A robot's round platform rises 20 mm. This ring surrounds it, follows for the last 10 mm, and keeps fingers and dust from the drive at every height. Depths are measured down from the common top face with the lift lowered. Outside, a fixed ring has an 84 mm recess to 1.8 mm, then an 80.9 mm bore to 3.1 mm. Inside, the platform has a 60.4 mm rim whose underside is at 2.0 mm, and a 58 mm head below it. A 61.6 mm collar on the platform, its top at 14.1 mm, must pick the ring up after 10 mm. A cup with an 85 mm bore turns around the ring's lower part, its floor at 18.0 mm. The ring bears no payload, but the rim may push it home if it sticks. 150 are needed a year.

The ring slides dry and is fully round, so it is turned from acetal.

An 83.4 mm flange, 1.8 mm thick, rests in the fixed ring's recess and brings the top flush. Below it an 80.4 mm barrel slides with 0.25 mm a side. It reaches 17.3 mm deep, 0.7 mm above the turning cup's floor. Raised 10 mm, it still reaches 7.3 mm down, well past the fixed bore, so no gap opens.

Inside, a lip with a 58.5 mm bore runs round the platform's head. Its underside is at 4.1 mm, exactly 10 mm above the collar, which catches it over 1.55 mm. The lip is 1.5 mm thick and leaves 0.6 mm under the rim, so the platform seats without pressing on it. Below the lip the barrel is hollowed to 76.8 mm, which clears the collar and leaves a 1.8 mm wall.

The model, in build123d:

```python
"""Middle ring. The telescope's jacket: smooth and closed, it keeps dirt and fingers from the thread.

Heights are those over the floor, with the lift lowered; the common top face lies at z = 51.3.
"""

from build123d import *

RING_Z = 51.3
MIDDLE_R = 41.7
INNER_R = 30.2
RING_GAP = 0.3
RING_CHAMFER = 0.5
FACING_T = 1
HEAD_R, RIM_T, SLIDE_PLAY, RIM_GAP = 29, 1, 0.25, 0.6  # the platform's head under its rim
BARREL_R, MIDDLE_BORE_R, MIDDLE_Z, LAND_Z, LIP_T = 40.2, 38.4, 34, 49.5, 1.5  # middle ring
FACING_Z = RING_Z - FACING_T
LIP_Z = FACING_Z - RIM_T - RIM_GAP - LIP_T


def level(z):
    return z if isinstance(z, Plane) else Plane.XY.offset(z)


def figure(points, z=0):
    area = sum(a[0] * b[1] - a[1] * b[0] for a, b in zip(points, [*points[1:], points[0]]))
    with BuildSketch(level(z)) as polygon:
        Polygon(*(points if area > 0 else points[::-1]), align=None)
    return polygon.sketch


def section(points):
    """A turned piece's half section, as (radius, height)."""
    return figure(points, Plane.XZ)


C = RING_CHAMFER
MIDDLE_LIP_R, MIDDLE_RECESS_R = HEAD_R + SLIDE_PLAY, INNER_R + RING_GAP
MIDDLE_OUTSIDE = [(BARREL_R - C, MIDDLE_Z), (BARREL_R, MIDDLE_Z + C), (BARREL_R, LAND_Z), (MIDDLE_R, LAND_Z), (MIDDLE_R, RING_Z - C), (MIDDLE_R - C, RING_Z)]
MIDDLE_HOLLOW = [(MIDDLE_BORE_R, MIDDLE_Z), (MIDDLE_BORE_R, LIP_Z), (MIDDLE_LIP_R, LIP_Z)]
MIDDLE_RECESS = [(MIDDLE_RECESS_R + C, RING_Z), (MIDDLE_RECESS_R, RING_Z - C), (MIDDLE_RECESS_R, LIP_Z + LIP_T), (MIDDLE_LIP_R + 0.3, LIP_Z + LIP_T), (MIDDLE_LIP_R, LIP_Z + LIP_T - 0.3)]

with BuildPart() as ring:
    revolve(section([*MIDDLE_OUTSIDE, *MIDDLE_RECESS, *MIDDLE_HOLLOW[::-1]]))

result = ring.part
```
